- Left front leg of a low knock-down lounge chair. It leans 2 degrees to the rear.
- Datum: centre of the foot; heights run along the leg.
- Cross rail: enters from the inner side at 288 mm. Its end is a cone of 6 degrees included, 19 mm across at a tip 31 mm beyond the leg's axis.
- Side rail: the same cone, entering from the rear at 337 mm and falling 3.5 degrees rearward from square.
- Arm webbing, 38 mm wide: passes over the top at 515 mm. Two 3.5 x 25 wood screws hold it to the front face at 487 mm, 18 mm apart.
- Lower strap: two such screws in the inner face at 246 mm, 16 mm apart and centred 3 mm rearward, on a line falling 2.4 degrees rearward.
- Loads: 380 N rearward at the top; from the seat, 290 N down and 630 N inward at the side rail.
- Both rails come out by hand or mallet, many times.
- Outdoors: dew and showers.
- 3,000 a year, and as many mirrored.

Two tapered rails have to cross in one post without meeting, so the post's section comes first. I use 41 mm square beech with the grain along the leg. The side rail's socket is 24.4 mm wide at its mouth and leaves 16.6 mm of wood. The arm's pull makes 380 N x 178 mm = 68 N m there, about 15 MPa. Some 27 mm of wood remains between the two sockets.

Both sockets are cut right through, so a jammed rail can be tapped out from its tip. They are 0.05 mm under the rail's size, so that the cones grip.

A CNC router shapes the post and cuts each socket from its wide end. The top is rounded to 14 mm fore and aft, so the webbing doesn't bend over a sharp corner. The lowest 130 mm tapers to a 26 mm foot, cut at 2 degrees to stand flat. Long edges are eased by 2 mm. The screws get 2.5 mm pilots, 23 mm deep. Varnish only slows the damp, and the rails rub it off in the sockets. Beech swells when wet and rots if it stays so: a rail may then need the mallet, and the chair has to dry under cover after a shower.

The model, in FreeCAD:

```python
"""Front leg left."""

import FreeCAD as App
import Part
from FreeCAD import Vector
from math import atan2, cos, degrees, radians, sin, tan

side_length = 580
tip_d = 19
tip_proud = 10.5
cone_angle = 6  # included
cone_grip = 0.05  # a cone that is tapped home is this much larger than its socket
leg = 41
leg_ease = 2
leg_lean = 2  # degrees to the rear
top_r = 14
foot = 26
foot_r = 3
taper_high = 130
front_high = 515
front_cross_z = 288
front_side_z = 337
socket_tilt = 3.5  # the side rail against the square of the leg
front_arm_drop = 28  # from the leg's top to the screws
front_strap_z = 246
screw_pitch = 18
pilot_d, pilot_deep = 2.5, 23
strap_tuck_x = 3
strap_pitch = 16
buckle_x, buckle_z = 8, 226
cone_slope = tan(radians(cone_angle / 2))
tip_reach = leg / 2 + tip_proud
side_span = side_length - 2 * tip_reach
leg_gap = side_span * cos(radians(socket_tilt))
foot_rise = foot / 2 * tan(radians(leg_lean))
front_anchor = Vector(
    -leg_gap / cos(radians(leg_lean)) / 2 + front_strap_z * sin(radians(leg_lean)),
    0,
    front_strap_z * cos(radians(leg_lean)),
)
buckle_at = Vector(buckle_x, 0, buckle_z)


def socket_r(s):
    """Radius of a rail's socket, s from the leg's middle toward its wide end."""
    return (tip_d - cone_grip) / 2 + (tip_reach + s) * cone_slope


def taper_middle(way, foot_end):
    """Middle of the arc that leaves the straight leg upright and ends at the foot's corner."""
    inset = (leg - foot) / 2
    drop = taper_high - foot_end
    radius = (inset**2 + drop**2) / (2 * inset)
    half_turn = atan2(inset, drop)
    return way * (leg / 2 - radius * (1 - cos(half_turn))), taper_high - radius * sin(half_turn)


def leg_outline(high, foot_ends):
    """Straight above, with a curved taper to the foot, whose two corners lie at foot_ends."""
    left, right = foot_ends

    def at(x, z):
        return Vector(x, -leg, z)

    left_taper = at(-leg / 2, taper_high)
    right_taper = at(leg / 2, taper_high)
    left_foot = at(-foot / 2, left)
    right_foot = at(foot / 2, right)
    upper = Part.makePolygon([left_taper, at(-leg / 2, high), at(leg / 2, high), right_taper])
    edges = upper.Edges + [
        Part.Arc(right_taper, at(*taper_middle(1, right)), right_foot).toShape(),
        Part.LineSegment(right_foot, left_foot).toShape(),
        Part.Arc(left_foot, at(*taper_middle(-1, left)), left_taper).toShape(),
    ]
    return Part.Face(Part.Wire(edges))


def leg_side(high):
    """From the side: the top is rounded for the arm, and the foot is cut to stand flat."""
    side = leg_outline(high, (-foot_rise, foot_rise)).extrude(Vector(0, 2 * leg, 0))
    top = [e for e in side.Edges if abs(e.CenterOfMass.y) < 1 and e.CenterOfMass.z > high - 1]
    side = side.makeFillet(top_r, top)
    corners = [e for e in side.Edges if abs(e.CenterOfMass.y) < 1 and e.CenterOfMass.z < foot_r]
    return side.makeFillet(foot_r, corners)


def leg_front(high):
    front = leg_outline(high + leg, (-foot_rise, -foot_rise)).extrude(Vector(0, 2 * leg, 0))
    return front.rotated(Vector(0, 0, 0), Vector(0, 0, 1), 90)


def fall(start, end):
    return degrees(atan2(start.z - end.z, end.x - start.x))


def socket(z, direction):
    """A rail's socket through the leg's middle, widening along direction."""
    start = Vector(0, 0, z) - direction * tip_reach
    return Part.makeCone(socket_r(-tip_reach), socket_r(tip_reach), 2 * tip_reach, start, direction)


def pilots(origin, along, inward, middle, pitch):
    """A pair of screw holes, sunk inward and spaced along a face of the leg."""
    return [
        Part.makeCylinder(pilot_d / 2, pilot_deep, origin + along * s, inward)
        for s in (middle - pitch / 2, middle + pitch / 2)
    ]


strap_fall = radians(fall(front_anchor, buckle_at) - leg_lean)
strap_at = Vector(0, leg / 2, front_strap_z)
strap_along = Vector(cos(strap_fall), 0, -sin(strap_fall))
arm_at = Vector(-leg / 2, 0, front_high - front_arm_drop)

side_turn = radians(socket_tilt + 90)
side_axis = Vector(sin(side_turn), 0, cos(side_turn))
cross_axis = Vector(0, 1, 0)

post = leg_side(front_high).common(leg_front(front_high)).removeSplitter()

# ease the rims of the two cheeks, but not the seams where their tapers begin
rims = [
    e
    for e in post.Edges
    if abs(e.CenterOfMass.y) > 1 and abs(e.CenterOfMass.z - taper_high) > 1
]
post = post.makeFillet(leg_ease, rims)

holes = [socket(front_side_z, side_axis), socket(front_cross_z, cross_axis)]
holes += pilots(strap_at, strap_along, Vector(0, -1, 0), strap_tuck_x, strap_pitch)
holes += pilots(arm_at, Vector(0, 1, 0), Vector(1, 0, 0), 0, screw_pitch)

result = post.cut(holes)
Part.show(result)
```
